- When a towing vehicle has no power, someone winds its drive wheels off the floor with a 5 mm hexagon key. This piece leads the key, unseen, from the side wall to a worm gear's socket.
- Datum: inner face of the 3 mm steel side wall, on the key's axis. The wall has a 7 mm hole there.
- The worm's end face is 148 mm inward on the same axis. It turns, so nothing may touch it.
- The piece can be held only at the wall.
- Load: the weight of the key and a clumsy hand.
- Dry, dusty, rarely used.
- 200 a year.

A 5 mm hexagon measures 5.8 mm over its corners. A 7 mm bore lets it turn freely yet holds it within about 0.6 mm of the axis, so it finds the socket without being seen. The bore also matches the hole in the wall, and there is no step to catch the key.

Precision steel tube, 10 mm outside with a 1.5 mm wall, comes with that bore. It only needs sawing to 145 mm. That leaves 3 mm before the turning worm, too little for the key to slip past.

S235 welds to the wall round the tube's end, and the tube is coated with the body. A folded channel would guide the key as well, but would need bending and would leave a gap for the key to escape.

CAD program (CadQuery, mm):

```python
"""Key tube."""

import cadquery as cq

KEY_TUBE_D, KEY_TUBE_BORE, KEY_TUBE_L = 10, 7, 145  # leads a 5 mm hexagon key from the right wall to the worm

result = cq.Workplane("XY").circle(KEY_TUBE_D / 2).circle(KEY_TUBE_BORE / 2).extrude(KEY_TUBE_L)
```
